Upper body half of an indoor toy cat, 100,000 a year. Datum: shoulder axis, x forward, z up, mm.

- Lower half: meets at z 0, x −147 to 44, up to 38.7 each side. Six 2.6 mm screws from below at (25.5, ±22.5, 5), (−55, ±26, 0), (−130, ±19, 2).
- Leg hubs: 20 across, turning about cross axes at x 0 and −110, z 0. Flanges at y 29.6 to 31.4 must not pull out. Legs run at y 39.3.
- Neck and collar: axis through (14, 0, 37), leaning 17° forward; seat 10 below that point. Spigot 22 across. In the seat, measured from the axis: 2.6 mm screws at (0, ±7), (11, ±18.5), (−21, ±15); leads pass at (0, 0) and (16.3, 0).
- Tail: 7 mm peg at x −138.5, foot at z 23.3, one 2.2 mm screw from below, 90 N pull.
- Chest: window 58 wide, up to z 11; round badge, 20 across, at z 0.

Everything that crosses the seam (hubs, window, badge) is a half opening, open downward. The shell can then be moulded in ABS with a straight vertical pull and no side cores. Walls are 2 mm.

Each hub runs in a 20.3 mm bore, through the flank and through a second rib at y 31.7 to 33.3. That rib stands 0.3 mm outside the hub's flange, so it takes a sideways tug, and three 1.1 mm braces carry the tug into the flank. The flank is flat at y 38.7, which leaves the legs 0.6 mm.

Neck and collar share a flat deck, 2.8 mm thick because it takes every knock on the head. Their screws lean 17° but the mould opens vertically, so the holes are upright slots of 4 x 3 mm.

The tail peg sits 1.2 mm deep in an 11 mm stub, whose edge helps its one screw against tipping. The six torso screws cut their threads in 5.6 mm bosses.

CAD program (CadQuery, mm):

```python
"""Back shell."""

import math
import cadquery as cq

HIP_X = -110
NECK_AT, NECK_LEAN = (14, 0, 37), 17
WALL = 2.0
RELIEF = 0.6
DRAFT, TAPER = 0.75, 0.6  # of walls; of bores and seats
CORNER_R = 1
POST_R = 0.5  # roots of posts and ribs behind a face that shows, where more would sink
BIG_PILOT, BIG_BOSS = 2.05, 5.6
SMALL_CLEAR = 2.5

# x, half width, height, fullness
BACK = ((-147, 0, 0, 2.1), (-144, 16, 13, 2.1), (-134, 31, 24.5, 2.1), (-121, 39, 30.5, 2.1), (-105, 40.5, 32, 2.1),
        (-85, 37.5, 27.5, 2.1), (-62, 34.5, 23.5, 2.2), (-42, 36.5, 28, 2.1), (-26, 39.5, 38.5, 2), (-12, 41.3, 45, 2),
        (4, 42, 45.5, 2.1), (22, 38, 40.5, 2.2), (34, 29, 33, 2.3), (41.5, 15, 21, 2.3), (44, 0, 0, 2.3))
FLANK = 38.7  # flat sides at shoulders and hips
SADDLE = ((-129, 17, 8), (-108, 21.5, 60), (-86, 25, 40), (-68, 32.5, 25), (-48, 33, 40), (-26, 30.5, 60), (2, 31, 4))  # half of its edge, from above
WITHERS = ((-53, 13, 4), (-33, 23.5, 20), (-15, 25))  # half of the recess in it
SPINE = ((-124, -104, 7), (-100, -88, 6), (-85, -77, 4.5))  # plates on the rump: from, to, half width
SHIELD_HALF = 18
TORSO_SCREWS = tuple(((x, side * y), z) for x, y, z in ((25.5, 22.5, 5), (-55, 26, 0), (-130, 19, 2)) for side in (1, -1))  # place, and height of the joint
WINDOW = ((29, -3), (29, 11, 4), (10, 11, 4), (10, 5.5))  # half of it: y, z
BADGE_D = 20
TAIL_AT = (-138.5, 28.8)
STUB_TOP = 24.5
STUB_D = 11
PEG_D = 7
DECK = -10
DECK_WALL = 2.8
COLLAR_SCREWS = tuple((x, side * y) for x, y in ((11, 18.5), (-21, 15)) for side in (1, -1))
SPIGOT_D = 22
NECK_SCREWS = ((0, -7), (0, 7))
DECK_SLOTS = (*((at, (4, 3)) for at in (*NECK_SCREWS, *COLLAR_SCREWS)), ((0, 0), (12.6, 7.2)), ((16.3, 0), (4.4, 5.6)))  # place and size
HUB_D = 20
COLLAR_RIB = (31.7, 33.3)
RIB = 1.1


def sin(a):
    return math.sin(math.radians(a))


def cos(a):
    return math.cos(math.radians(a))


def tan(a):
    return math.tan(math.radians(a))


def bisect(column, s):
    """How many values of a rising column are not above s."""
    lo, hi = 0, len(column)
    while lo < hi:
        mid = (lo + hi) // 2
        if s < column[mid]:
            hi = mid
        else:
            lo = mid + 1
    return lo


def running(steps):
    """The sums of the steps so far, from 0."""
    run = [0]
    for step in steps:
        run.append(run[-1] + step)
    return run


def arch(x, half, n, foot, top, slope):
    """Half a section across X: it stands on z = foot and reaches top. n: 2 an ellipse, 3 full. slope is its draft."""
    high = top - foot
    lean, turns = min(slope * abs(high), 0.6 * half), [k * math.pi / 200 for k in range(201)]
    rise = [abs(math.sin(t)) ** (2 / n) if 0 < k < 200 else 0 for k, t in enumerate(turns)]
    fine = [cq.Vector(x, (half - lean * r) * math.copysign(abs(math.cos(t)) ** (2 / n), math.cos(t)), foot + high * r) for t, r in zip(turns, rise)]
    run = running((b - a).Length for a, b in zip(fine, fine[1:]))
    points = [fine[0]]
    for k in range(1, 12):
        s = run[-1] * k / 12
        i = bisect(run, s) - 1
        points.append(fine[i] + (fine[i + 1] - fine[i]) * ((s - run[i]) / (run[i + 1] - run[i])))
    points.append(fine[-1])
    ways = [cq.Vector(0, -lean, way * high).normalized() * (run[-1] / 12) for way in (1, -1)]
    return cq.Wire.assembleEdges([
        cq.Edge.makeSpline(points, tangents=ways, parameters=[float(k) for k in range(13)], scale=False),
        cq.Edge.makeLine(points[-1], points[0]),
    ])


def stride(a, b):
    return math.hypot(b[0] - a[0], max(abs(v - u) for u, v in zip(a[1:3], b[1:3])))


def between(rows, column, s):
    """The row at which column has the value s."""
    i = min(max(bisect(column, s), 1), len(rows) - 1)
    return [u + (v - u) * (s - column[i - 1]) / (column[i] - column[i - 1]) for u, v in zip(rows[i - 1], rows[i])]


def flowing(rows, wall=0.0):
    """Many rows (x, half, height, n) on smooth curves through the given ones, or wall inside them. A row without height is a round end."""
    if wall:
        outer, inner = flowing(rows), []
        xs, least = [r[0] for r in outer], min if wall > 0 else max
        first, last = rows[0][0] + wall * (not rows[0][2]), rows[-1][0] - wall * (not rows[-1][2])
        for k in range(301):
            x = first + (last - first) * (1 - cos(0.6 * k)) / 2
            lo, hi = max(x - abs(wall), xs[0]), min(x + abs(wall), xs[-1])
            near = [between(outer, xs, lo + (hi - lo) * (1 - cos(4.5 * j)) / 2) for j in range(41)]
            ball = [(r, math.copysign(math.sqrt(max(wall ** 2 - (r[0] - x) ** 2, 0)), wall)) for r in near]
            inner.append([x, least(r[1] - b for r, b in ball), least(r[2] - b for r, b in ball), near[20][3]])
        return inner
    steps = [stride(a, b) for a, b in zip(rows, rows[1:])]
    rates = [[(v - u) / h for u, v in zip(a, b)] for a, b, h in zip(rows, rows[1:], steps)]
    ends = [rate if row[2] else [0, *(1.1 * r for r in rate[1:])] for row, rate in ((rows[0], rates[0]), (rows[-1], rates[-1]))]
    slopes = [ends[0], *([(p * k + q * h) / (h + k) for p, q in zip(a, b)] for a, b, h, k in zip(rates, rates[1:], steps, steps[1:])), ends[1]]
    return [[(1 + 2 * t) * (1 - t) ** 2 * a + t * (1 - t) ** 2 * h * p + t * t * (3 - 2 * t) * b + t * t * (t - 1) * h * q
             for a, b, p, q in zip(rows[k], rows[k + 1], slopes[k], slopes[k + 1])]
            for k, h in enumerate(steps) for t in (i / 30 for i in range(30))] + [list(rows[-1])]


def hull(rows, wall=0.0):
    """A smooth half body along X above the seam, which it passes a little. With wall: what lies so far inside it (outside, if negative)."""
    fine = [r for r in flowing(rows, wall) if r[2] > 1.5 and r[1] > 1.5]
    run = running(stride(a, b) for a, b in zip(fine, fine[1:]))
    count = min(max(round(run[-1] / 7), 14), 30)
    cuts = [between(fine, run, run[-1] * k / (count - 1)) for k in range(count)]
    near = [(cuts[max(k - 1, 0)], cuts[min(k + 1, count - 1)]) for k in range(count)]
    steep = [min(math.hypot(1, abs(b[1] - a[1]) / (b[0] - a[0])), 4) for a, b in near]
    return cq.Solid.makeLoft([arch(x, half, n, -(0.7 + 0.15 * wall), high, tan(1.5) * s) for (x, half, high, n), s in zip(cuts, steep)])


def roof(rows, at, wall=WALL):
    """The height of a shell's inside over a place."""
    fine = flowing(rows, wall)
    _, half, high, n = between(fine, [r[0] for r in fine], at[0])
    return high * max(1 - abs(at[1] / half) ** n, 0) ** (1 / n)


def outline(points, grow=0.0, z=0.0):
    """A closed wire through corners (x, y) or (x, y, radius), grown all round."""
    corners = [(cq.Vector(p[0], p[1], z), p[2] if len(p) > 2 else 0) for p in points]
    if sum(a.x * b.y - a.y * b.x for (a, _), (b, _) in zip(corners, corners[1:] + corners[:1])) < 0:
        corners.reverse()
    runs = []
    for (a, before), (b, r), (c, after) in zip(corners[-1:] + corners[:-1], corners, corners[1:] + corners[:1]):
        u, v = (b - a).normalized(), (c - b).normalized()
        m, n, turn = cq.Vector(u.y, -u.x, 0), cq.Vector(v.y, -v.x, 0), math.atan2(u.cross(v).z, u.dot(v))
        reach = min(r * abs(math.tan(turn / 2)), (b - a).Length * (0.48 if before else 0.9), (c - b).Length * (0.48 if after else 0.9))
        if reach:
            r = reach / math.tan(turn / 2)
            runs.append((b - u * reach + m * grow, b - u * reach - m * r + (m + n).normalized() * (r + grow), b + v * reach + n * grow))
        else:
            runs.append((b + (m + n) * (grow / (1 + m.dot(n))),))
    edges = []
    for this, following in zip(runs, runs[1:] + runs[:1]):
        if len(this) > 1:
            edges.append(cq.Edge.makeThreePointArc(*this))
        edges.append(cq.Edge.makeLine(this[-1], following[0]))
    return cq.Wire.assembleEdges(edges)


def prism(points, z0, z1, draft=0.0, grow=0.0):
    """The outline at z0, carried to z1; it widens on the way by draft, or narrows if that is negative."""
    if not draft:
        return cq.Solid.extrudeLinear(outline(points, grow, z0), [], cq.Vector(0, 0, z1 - z0))
    return cq.Solid.makeLoft([outline(points, grow, z0), outline(points, grow + abs(z1 - z0) * tan(draft), z1)], True)


def box(x0, y0, x1, y1, r=0):
    return (x0, y0, r), (x1, y0, r), (x1, y1, r), (x0, y1, r)


def centred(at, size, r=0):
    return box(at[0] - size[0] / 2, at[1] - size[1] / 2, at[0] + size[0] / 2, at[1] + size[1] / 2, r)


def whole(half):
    """An outline from its half at +y."""
    return (*half, *((x, -y, *r) for x, y, *r in half[::-1] if y))


def turned(profile, at=(0, 0)):
    """A solid of revolution from corners (r, z)."""
    return cq.Workplane("XZ", origin=(*at, 0)).polyline(profile).close().revolve(360, (0, 0, 0), (0, 1, 0)).val()


def cone(at, z0, z1, d, draft=DRAFT):
    """d across at z0, and wider by draft toward z1."""
    return turned(((0, z0), (d / 2, z0), (d / 2 + abs(z1 - z0) * tan(draft), z1), (0, z1)), at)


def pilot(at, z0, z1, d):
    """The hole in which a screw cuts its thread, with a lead-in."""
    r = d / 2
    return turned(((0, z0), (r + 0.3, z0), (r, z0 + 0.3), (r - (z1 - z0) * tan(TAPER), z1), (0, z1)), at)


def several(shapes):
    return cq.Workplane("XY").newObject(list(shapes))


NECK = cq.Plane(origin=NECK_AT, xDir=(cos(NECK_LEAN), 0, -sin(NECK_LEAN)), normal=(sin(NECK_LEAN), 0, cos(NECK_LEAN)))
PIVOTS = (0, HIP_X)


def flanks(wall):
    """What the flat sides take off the torso."""
    y = FLANK - wall
    return (
        cq.Workplane("YZ")
        .workplane(offset=-160)
        .polyline([(y + 5 * tan(1), -5), (60, -5), (60, 60), (y - 60 * tan(1), 60)])
        .close()
        .extrude(220)
        .mirror("XZ", union=True)
    )


def over_deck(wall):
    """What the collar's flat seat takes off the back."""
    return cq.Workplane(NECK).workplane(offset=DECK - wall).center(2.5, 0).rect(115, 120).extrude(60 - DECK + wall)


def hub_holes():
    return cq.Workplane("XZ").workplane(offset=-70).pushPoints([(x, 0) for x in PIVOTS]).circle((HUB_D + 0.3) / 2).extrude(140)


def window_outline():
    """Its upright edges lean, since the back shell's core forms them."""
    half = [(y - (1 if y > 20 else -1) * z * tan(3), z, *r) for y, z, *r in WINDOW]
    return (*half, *((-y, *rest) for y, *rest in half[::-1]))


def badge_hole():
    return cq.Workplane("YZ").workplane(offset=36).circle((BADGE_D + 0.3) / 2).extrude(44)


def window_notch():
    return prism(window_outline(), 30, 80).moved(cq.Location(cq.Plane.named("YZ")))


def collar_ribs():
    """Second bearing of each leg hub, braced to the flank: it takes the pull on a leg."""
    half, (inner, outer) = 12, COLLAR_RIB
    return several(prism(box(x - half, y * inner, x + half, y * outer), 0, 50, 0.5) for x in PIVOTS for y in (1, -1))


def collar_braces():
    return several(prism(box(x + dx - RIB / 2, y * (COLLAR_RIB[1] - 0.8), x + dx + RIB / 2, y * (FLANK - 1)), 0, 50, 0.5)
                   for x in PIVOTS for y in (1, -1) for dx in (-11.1, 0, 11.1))


def deck_z(x):
    return NECK_AT[2] + DECK / cos(NECK_LEAN) - (x - NECK_AT[0]) * tan(NECK_LEAN)


def deck_holes():
    """Slots for the slanting screws of neck and collar, and for the plugs of the head and of the collar's lamp."""
    return [centred((NECK_AT[0] + x * cos(NECK_LEAN) + (DECK - DECK_WALL / 2) * sin(NECK_LEAN), y), size, 1.4) for (x, y), size in DECK_SLOTS]


def peg_outline(grow=0.0):
    x, r = TAIL_AT[0], PEG_D / 2 + grow
    return (x - r, -r, r), (x + r - 0.6, -r), (x + r - 0.6, r), (x - r, r, r)


def roots(places, size):
    """Picks the edges at the roof of posts or ribs that stand within size around the places."""
    def picked(edge):
        b = edge.BoundingBox()
        return b.zmin > 6 and any(
            max(abs(b.xmin - x), abs(b.xmax - x)) < size[0] / 2 and max(abs(b.ymin - y), abs(b.ymax - y)) < size[1] / 2
            for x, y in places
        )
    return picked


tail = (TAIL_AT[0], 0)

room = (
    cq.Workplane(obj=hull(BACK, WALL))
    .union(several([cone(tail, STUB_TOP - 3, 8, STUB_D - 2 * WALL, 4)]))
    .cut(flanks(WALL))
    .cut(over_deck(DECK_WALL))
)
room = room.faces(cq.selectors.ParallelDirSelector(NECK.zDir)).edges().fillet(CORNER_R)
room = room.cut(several(cone(at, z, 50, BIG_BOSS) for at, z in TORSO_SCREWS))
room = room.edges().filter(roots([at for at, _ in TORSO_SCREWS], (8, 8))).fillet(POST_R)
room = room.cut(collar_ribs())
rib_y = sum(COLLAR_RIB) / 2
room = room.edges().filter(roots([(HIP_X, rib_y), (HIP_X, -rib_y)], (26, 3))).fillet(POST_R)  # the shoulders' ribs end in the deck's rounded corner
room = room.cut(collar_braces())

panels = (
    several([prism(whole(SADDLE), 0, 60, -1), prism(box(30, -SHIELD_HALF, 60, SHIELD_HALF), 0, 30, -1)])
    .combine()
    .cut(several([prism(whole(WITHERS), 0, 60, 1, -0.5)]))
    .intersect(several([hull(BACK, -RELIEF)]))
)

spine = (
    several(prism(box(x0, -half, x1, half, 2.5), 18, 45, -3) for x0, x1, half in SPINE)
    .combine()
    .intersect(several([hull(BACK, -1.9)]))
)

shell = (
    cq.Workplane(obj=hull(BACK))
    .union(panels)
    .union(spine)
    .union(several([cone(tail, STUB_TOP, 8, STUB_D, 5)]))
    .cut(flanks(0))
    .cut(over_deck(0))
    .cut(cq.Workplane("XY").rect(400, 300).extrude(-150))
    .cut(room)
    .cut(hub_holes())
    .cut(several([window_notch()]))
    .cut(badge_hole())
    .cut(several(pilot(at, z, min(roof(BACK, at), deck_z(at[0]) - DECK_WALL) - 0.2, BIG_PILOT) for at, z in TORSO_SCREWS))
)

# seats of neck and tail
shell = shell.cut(several([
    cone((0, 0), DECK - 0.6, DECK + 1, SPIGOT_D - 0.1, 25).moved(cq.Location(NECK)),
    prism(peg_outline(0.05), STUB_TOP - 1.2, STUB_TOP + 1),
]))
shell = shell.cut(several([*(prism(hole, 15, 40) for hole in deck_holes()), cone(tail, 15, 40, SMALL_CLEAR, 0)]))

result = shell
```
